This is the fixed contact of a 400 V DC plug connection between battery modules; it carries 25 A. Depths count from the rear face of its plastic body toward the mating side.

- Seat in the body: a round hole 7.5 mm deep, tapering from 6.00 mm at the rear to 5.84 mm.
- A retainer lies 1 mm behind the rear face, with a 5.9 mm hole. It must take the push of mating.
- The mating socket has four spring fingers bored to 3.9 mm, each pressing with 3 N. Mated, they touch between depths 10.2 and 11.7 mm.
- Sequence: the earth contact touches at depth 16.1 mm and the signals at 13.4 mm. This one must touch between 13.9 and 14.6 mm.
- The tip carries an insulating cap on a 1.9 mm stem, 3 mm long.
- At the rear it takes a stripped, stranded 6 mm² wire.
- 120,000 are needed each year.

Current and the sequence settle this part. The mating end is 4 mm in diameter and ends at depth 14.5 mm. A 0.4 mm lead brings first contact to 14.2 mm, inside the window.

A hole of 2 mm, 3.5 mm deep, takes the cap's stem. It leaves 9.4 mm² of copper, the smallest section in the current's path: 25 A / 9.4 mm² = 2.7 A/mm².

The seat follows the body's taper with 0.04 mm of interference over 6.7 mm. Behind it a collar of 7.5 mm, 1 mm thick, fills the gap between body and retainer, so mating cannot push the pin out. The tail passes the retainer at 5.5 mm and ends in a solder cup of 3.6 mm bore, 5.5 mm deep.

ETP copper conducts well and is soft enough to head. Cold heading forms the steps and the cup from wire with little waste; only the cap's hole is drilled. Silver, 5 micrometres thick, keeps the sliding contact's resistance low.

The model, in OpenSCAD:

```openscad
// Power pin. Its tip points down; the rear face of the plastic body lies on
// z = TOWER_TOP, so a depth in the brief is TOWER_TOP - z.

$fn = 96;

PRESS = 0.04;
PLUG_FACE = 21;
TUBE_DRAFT = 0.6;
CAVITY_TOP = PLUG_FACE + 0.5;
TOWER_TOP = 29;
POWER_PIN = 4;
POWER_SEAT = 6;
POWER_COLLAR = 7.5;
POWER_BARREL = 5.5;
POWER_WIRE = 3.6;
POWER_CUP = 5.5;
POWER_TIP = 14.5;
POWER_LEAD = 0.4;
CAP_STEM_D = 2;
CAP_STEM_L = 3;
CONTACT_COLLAR_T = 1;
BARREL_L = 8;
PIN_LAND = 6.7;
eps = 0.01;

// A hole that goes down from its seat.
module bore(d, depth) {
    translate([0, 0, -depth])
        cylinder(d = d, h = depth + eps);
}

// Half section of the contact: pin, seat, collar and solder cup.
module pin_contour() {
    pin = POWER_PIN / 2;
    seat = (POWER_SEAT + PRESS) / 2;
    collar = POWER_COLLAR / 2;
    barrel = POWER_BARREL / 2;
    back = TOWER_TOP + CONTACT_COLLAR_T;
    end = TOWER_TOP + BARREL_L;

    polygon([
        [0, POWER_TIP],
        [pin - 0.4 * POWER_LEAD, POWER_TIP],
        [pin, POWER_TIP + POWER_LEAD],
        [pin, CAVITY_TOP],
        [seat - 0.3, CAVITY_TOP],
        [seat - PIN_LAND * tan(TUBE_DRAFT), TOWER_TOP - PIN_LAND],
        [seat, TOWER_TOP],
        [collar, TOWER_TOP],
        [collar, back],
        [barrel, back],
        [barrel, end],
        [0, end]
    ]);
}

// A round contact, hollow for its wire.
module contact() {
    difference() {
        rotate_extrude()
            pin_contour();
        translate([0, 0, TOWER_TOP + BARREL_L])
            bore(POWER_WIRE, POWER_CUP);
    }
}

difference() {
    contact();
    // Hole for the stem of the cap
    translate([0, 0, POWER_TIP])
        rotate([180, 0, 0])
            bore(CAP_STEM_D, CAP_STEM_L + 0.5);
}
```
